The cells that keep a welding robot's position count sit in a small room in its cast-iron foot. Please design the seal between that room and its cover.

Measured from the middle of the opening: the room's mouth is 60 wide and 70 high with corners of 6, in a milled face. The cover is a flat 3 mm steel plate, 82 × 92, also with corners of 6, and the seal must not stand out past it. Four M4 screws on 71 × 81 draw the cover down.

Grinding dust, oil mist and dripping water reach the joint, and IP54 is required. The cover comes off whenever a cell is changed. 300 a year.

Two flat faces and four screws need no more than a flat ring. I cut it from 1 mm NBR sheet, which stands the oil and can be refitted after a cell change. It follows the cover outside and the room's mouth inside, so the land is 11 mm wide all round.

The four holes are 4.5 mm and lie in the corners of that land, with 3 mm of rubber outside them and 8 inside. Water that creeps along a screw therefore still has rubber between it and the cells.

Tightened to 0.8 mm, the sheet is squeezed by a fifth. A die cuts outline, opening and holes in one stroke.

The part in CadQuery (millimetres):

```python
"""Battery gasket."""

import cadquery as cq

CLEAR = {3: 3.4, 4: 4.5, 5: 5.5, 6: 6.6, 8: 9, 10: 11, 12: 13.5, 16: 18}


def corners(a, b):
    return [(a / 2, b / 2), (-a / 2, b / 2), (-a / 2, -b / 2), (a / 2, -b / 2)]


HATCH, HATCH_CORNER = (82, 92), 6  # beside the connector plate the encoders' cells have a cover of their own
CELL_ROOM = (60, 70)
HATCH_THREADS, HATCH_M = corners(71, 81), 4
GASKET_T = 1

cell_room = cq.Workplane("XY").rect(*CELL_ROOM).extrude(GASKET_T).edges("|Z").fillet(HATCH_CORNER)

gasket = (
    cq.Workplane("XY")
    .rect(*HATCH)
    .extrude(GASKET_T)
    .edges("|Z")
    .fillet(HATCH_CORNER)
    .cut(cell_room)
    .faces(">Z")
    .workplane(origin=(0, 0, GASKET_T))
    .pushPoints(HATCH_THREADS)
    .hole(CLEAR[HATCH_M])
)

result = gasket
```
